When a valve's coil is energised, its armature lifts this pin off a small pilot hole and the main poppet follows. Heights are from the edge of that hole, valve shut.

Interfaces:
- Pilot hole 0.75 across in hardened steel, with a 90 degree lead up to 1.15 in the floor of a cup.
- Cup: 8.2 across, floor at +0.2, rim at +7.7. The pin must be centred by it, including when lifted.
- A light spring in the cup, 7.2 outside and 6.3 inside, must be held at 3.7 long.
- Armature: an open T-slot, throat 4 wide from +10.7 to +12.7, then 7 wide up to +14.7. The pin hooks in sideways and must be free to find its own centre.

Duty:
- Lift 2.3 to 2.5 mm. Pressure of 207 bar holds the pin on the hole.
- Oil leaving through the hole must get past the pin.
- 10,000 a year.

The tip closes metal on metal, so the pin is 16MnCr5, turned, drilled and case-hardened, with its cone ground afterwards. The cone has a 60 degree included angle and a blunt 0.4 mm end, which enters the 0.75 mm hole without a fragile point.

Centring comes from an 8.05 mm collar with 0.15 mm play in the cup. It is 3 mm long, so part of it is still inside the rim at full lift. Its underside also seats the spring at the asked 3.7 mm. Two 1.2 mm holes through the collar pass 2.3 mm², five times the area of the pilot hole.

Above it a 3 mm neck and a 6.4 mm head sit loosely in the T-slot, so the armature cannot drag the tip off centre. The head is 1.8 mm high in a 2 mm slot, which leaves 0.2 mm of float. Neck and needle have 0.5 mm radii where they meet the collar.

The part in build123d (millimetres):

```python
"""Pilot pin, tip down. Z = 0 is its blunt end, 0.3 below the edge of the pilot hole when the valve is shut."""

from math import radians, tan
from build123d import *

TAN30 = tan(radians(30))
EDGE = 0.3  # broken edges
ROOT = 0.5  # radius in the loaded corners of hardened pieces
CUP_D = 8.2
TIP_D, NEEDLE_D, NEEDLE_L = 0.4, 2, 4.2
COLLAR_D, COLLAR_L = CUP_D - 0.15, 3
VENT_D, VENT_XS = 1.2, (-2.7, 2.7)  # oil passes through the collar
PIN_NECK_D, PIN_HEAD_D, PIN_HEAD_L, PIN_L = 3, 6.4, 1.8, 15


def half_section(*corners):
    """A sketch to revolve about Z, from (diameter, height) corners; a third number rounds the corner."""
    with BuildSketch(Plane.XZ) as half:
        Polygon(*[(d / 2, z) for d, z, *_ in corners], align=None)
        for d, z, radius in [corner for corner in corners if len(corner) == 3]:
            fillet(half.vertices().sort_by_distance((d / 2, z, 0))[0], radius)
    return half.sketch


collar_top, head_z = NEEDLE_L + COLLAR_L, PIN_L - PIN_HEAD_L
with BuildPart() as pin:
    revolve(half_section(
        (0, 0), (TIP_D, 0), (NEEDLE_D, (NEEDLE_D - TIP_D) / 2 / TAN30), (NEEDLE_D, NEEDLE_L, ROOT),
        (COLLAR_D - 2 * EDGE, NEEDLE_L), (COLLAR_D, NEEDLE_L + EDGE), (COLLAR_D, collar_top), (PIN_NECK_D, collar_top, ROOT),
        (PIN_NECK_D, head_z, ROOT), (PIN_HEAD_D, head_z), (PIN_HEAD_D, PIN_L - EDGE), (PIN_HEAD_D - 2 * EDGE, PIN_L), (0, PIN_L)))
    with Locations([(x, 0, collar_top) for x in VENT_XS]):
        Hole(VENT_D / 2, COLLAR_L)

result = pin.part
```
